On the tip of a push rod goes a corner joint where four flat bars meet. The rod is 9 mm outside with a 1 mm wall. Datum: the point on its axis 3 mm beyond its end. An M2.5 x 12 set screw crosses the rod 8.5 back from the datum; its entry side is 0°, and angles run counter-clockwise seen from outside.

Each bar swings in a plane through the rod's axis, on a shoulder screw (4 mm shoulder, 3 mm long, 7 mm head). The pivots, as angle/distance out/distance back: 51.0°/17.5/6, 130.7°/15.5/8, 188.8°/15.5/8, 266.3°/15/12. The bar lies on the counter-clockwise side of its plane, 0.1 clear of it; your side is the other.

The actuator's end cap comes within 24 of the datum. If a bar jams, one pivot may take the full 120 N along the rod. Visible, white, indoors. Five a year.

Four pivots at four uneven angles make this a shape for printing: in PA12 powder each lug points where it must, at no extra work.

The body is a 17 mm ball with a short neck that ends 12 mm behind the datum, clear of the end cap. Its 9.2 mm socket takes 9 mm of rod. The set screw forms its own thread in a 2 mm pilot and passes through both rod walls, so the joint neither turns nor pulls off.

Each lug is a flat ear, 9 mm wide and 2.6 mm thick, starting 0.1 mm from the bar's plane. The 3 mm shoulder then leaves 0.4 mm of play and the bar swings freely; the hole is 4.3 mm. The pivot at 17.5 mm is the worst. 120 N about 9.4 mm outside the body gives 1,130 N mm on a modulus of 35 mm³, or 32 MPa, below PA12's strength of about 45 but with no large margin.

The model, in OpenSCAD:

```openscad
// Vertex 1. The origin is the brief's datum and z points outward; the set screw's entry side, the brief's 0°, lies 45° counter-clockwise from x.

$fn = 96;
eps = 0.01;

// azimuth, elevation
SPOKE = [-173, 49.5];
ROLL = 252;
BALL_D = 17;
NECK_L = 12;
SOCKET_D = 9.2;
ROD_SHORT = 3;  // rod end short of the ball centre
PIN_D = 2.5;
PIN_L = 12;
PIN_PILOT = 2;
PIN_BACK = 8.5;
PIN_TOP = 7.3;
PIN_TURN = 45;  // the set screw's entry side, in degrees from x
LUG_AT = [15.5, -8];  // pivot: out from the spoke, and along it from the ball centre
LUG_R = 4.5;
LUG_T = 2.6;
LUG_HOLE = 4.3;
LUG_ROOT = [2.5, -4];
BAR_GAP = 0.1;

// neighbouring spokes: azimuth, elevation, pivot
NEIGHBOURS = [
    [179, 8.5, [17.5, -6]],  // 7
    [-79.5, 46, LUG_AT],     // 2
    [-115.5, 5.5, LUG_AT],   // 6
    [37.5, 39, [15, -12]],   // 8
];

// Direction toward neighbour b, in degrees from x, seen along the spoke.
function lug_turn(b) =
    let (turn = b[0] - SPOKE[0])
    atan2(cos(b[1]) * sin(turn),
          cos(b[1]) * cos(turn) * sin(SPOKE[1]) - sin(b[1]) * cos(SPOKE[1])) - ROLL;

// The plane of the spoke and neighbour b: x toward b, y outward.
module lug_plane(b) {
    rotate([90, 0, lug_turn(b)]) children();
}

// On a round face at height z, with its own z pointing outward.
module radial(turn, r, z) {
    rotate([0, 0, turn]) translate([r, 0, z]) rotate([0, 90, 0]) children();
}

// A flat ear from root (on the spoke's side) to the pivot, in the plane of its edge.
module lug(at, root) {
    translate([0, 0, BAR_GAP])
        linear_extrude(LUG_T)
            hull() {
                translate(root) circle(LUG_R);
                translate(at) circle(LUG_R);
            }
}

module ball() {
    rotate_extrude()
        polygon(concat(
            [[0, -NECK_L], [BALL_D / 2 - 1.5, -NECK_L], [BALL_D / 2 - 0.8, -NECK_L + 0.7]],
            [for (i = [0:24]) BALL_D / 2 * [cos(i * 90 / 24), sin(i * 90 / 24)]]
        ));
}

module socket() {
    translate([0, 0, -NECK_L - eps]) {
        cylinder(d = SOCKET_D, h = NECK_L - ROD_SHORT + eps);
        cylinder(r1 = SOCKET_D / 2 + 0.5 + eps, r2 = SOCKET_D / 2 - 0.5, h = 1 + eps);
    }
}

module pin() {
    radial(PIN_TURN, PIN_TOP, -PIN_BACK) {
        translate([0, 0, -PIN_L - 1]) cylinder(d = PIN_PILOT, h = PIN_L + 1 + eps);
        cylinder(r = PIN_D / 2 + 0.1, h = NECK_L);
    }
}

difference() {
    union() {
        ball();
        for (b = NEIGHBOURS)
            lug_plane(b) lug(b[2], LUG_ROOT);
    }
    for (b = NEIGHBOURS)
        lug_plane(b)
            translate([b[2][0], b[2][1], BAR_GAP - eps])
                cylinder(d = LUG_HOLE, h = LUG_T + 2 * eps);
    socket();
    pin();
}
```
